Between a robot's tool flange and the bayonet of a tool changer we need a joining piece. Angles count from the flange's dowel hole, anticlockwise as seen from the robot.

Flange, to ISO 9409-1-50-4-M6: Ø63 face, Ø31.5 H7 recess 5 mm deep, four M6 threads on Ø50 at 45°, 135°, 225° and 315° that take 7 mm of screw, and a Ø6 H7 dowel hole on the same circle.

Bayonet: Ø63 face with a Ø23.96 spigot 2 mm high. Four M4 × 16 screws come through it from the tool side on Ø50, at 20°, 110°, 200° and 290°, and stand 8.5 mm out of its face. A Ø4 dowel at 85° on the same circle clocks it; it is pressed into our piece and slides into the bayonet.

The tool and its load weigh 4 kg at most, with their centre up to 180 mm off the axis. Steam and splashes reach it. 600 a year.

Both neighbours use a Ø50 circle, so their screws can't share holes. The bayonet's pattern is turned by 25°, which leaves 3.6 mm of metal between an M6 head's bore and the next M4 thread.

That makes a plain Ø63 disc, 10 mm thick. The M6 heads sink into it, with 3 mm left beneath them, so M6 × 10 screws use the flange's full 7 mm of thread. The M4 threads run right through and hold 8.5 mm of screw, over twice its diameter, which is sound in aluminium.

A 3 mm pilot centres the disc in the flange. On the other side a Ø24 recess, 3 mm deep, takes the 2 mm spigot with room to spare, so the faces meet first. Pilot and dowel hole are held within 0.025 mm of position, or the two fits wouldn't go in together. The recess and the Ø4 dowel hole need the same, for the spigot too has only 0.04 mm of play.

The load is only 40 × 0.18 = 7 N m. 6061-T6 keeps the weight down, and hard anodising protects it from steam. A coat 0.05 mm thick adds 0.05 mm to the pilot's diameter and takes as much from the recess's, which is more than their play, so both are turned to measure Ø31.46 and Ø24 when coated. The dowel holes and M4 threads are masked. It is turned, then drilled and milled.

The part in FreeCAD (millimetres):

```python
"""Adapter. z = 0 is the face on the robot's flange, z points toward the robot, and x runs through the flange's dowel hole."""

import math
import FreeCAD as App
import Part
from FreeCAD import Vector

THREADS = {2: (0.4, 1.6, 2.4), 2.5: (0.45, 2.05, 2.9), 3: (0.5, 2.5, 3.4), 4: (0.7, 3.3, 4.5), 5: (0.8, 4.2, 5.5), 6: (1, 5, 6.6)}
PLAY = 0.02  # off the pilot's radius
PIN_GRIP = 0.02  # holes for pressed pins are reamed so much under size
LEAD_IN = 0.5
TOOL_R = 31.5
TOOL_SCREWS = (45, 135, 225, 315)
TOOL_SCREW_R = 25
TOOL_RECESS_R = 15.75
TOOL_DOWEL = 6
ADAPTER = 10
TOOL_EDGE = 0.8
CHANGER_SCREWS, CHANGER_DOWEL_AT, CHANGER_DOWEL = (20, 110, 200, 290), 85, (4, 16)
STEM_R = 12
PILOT = 2


def polar(r, angle):
    return r * math.cos(math.radians(angle)), r * math.sin(math.radians(angle))


def circle_of(r, angles, z=0):
    return [(*polar(r, a), z) for a in angles]


def broken(points):
    """An outline with a chamfer at each corner that has a third number."""
    out = []
    for k, p in enumerate(points):
        if len(p) == 2:
            out.append(p)
            continue
        for q in (points[k - 1], points[(k + 1) % len(points)]):
            share = p[2] / math.dist(p[:2], q[:2])
            out.append((p[0] + (q[0] - p[0]) * share, p[1] + (q[1] - p[1]) * share))
    return out


def half_section(points):
    """The half section of a round piece, from its corners (radius, z)."""
    corners = [Vector(-r, 0, z) for r, z in broken(points)]
    return Part.Face(Part.makePolygon(corners + corners[:1]))


def bore(shape, places, d, depth):
    return shape.cut([Part.makeCylinder(d / 2, depth, Vector(*p), Vector(0, 0, -1)) for p in places])


def adapter_section():
    return [(0, PILOT + 1), (TOOL_RECESS_R - PLAY, PILOT + 1, LEAD_IN), (TOOL_RECESS_R - PLAY, 0), (TOOL_R, 0, TOOL_EDGE), (TOOL_R, -ADAPTER, TOOL_EDGE), (STEM_R, -ADAPTER, LEAD_IN),
            (STEM_R, PILOT + 1 - ADAPTER), (0, PILOT + 1 - ADAPTER)]


ADAPTER_HEAD = -3

piece = half_section(adapter_section()).revolve(Vector(0, 0, 0), Vector(0, 0, 1), 360)
piece = bore(piece, circle_of(TOOL_SCREW_R, TOOL_SCREWS), THREADS[6][2], ADAPTER)
piece = bore(piece, circle_of(TOOL_SCREW_R, TOOL_SCREWS, ADAPTER_HEAD), 10.5, ADAPTER)
piece = bore(piece, [(TOOL_SCREW_R, 0, 0)], TOOL_DOWEL - PIN_GRIP, ADAPTER)
piece = bore(piece, circle_of(TOOL_SCREW_R, CHANGER_SCREWS), 4, ADAPTER)
piece = bore(piece, circle_of(TOOL_SCREW_R, [CHANGER_DOWEL_AT]), CHANGER_DOWEL[0] - PIN_GRIP, ADAPTER)

result = piece
Part.show(result)
```
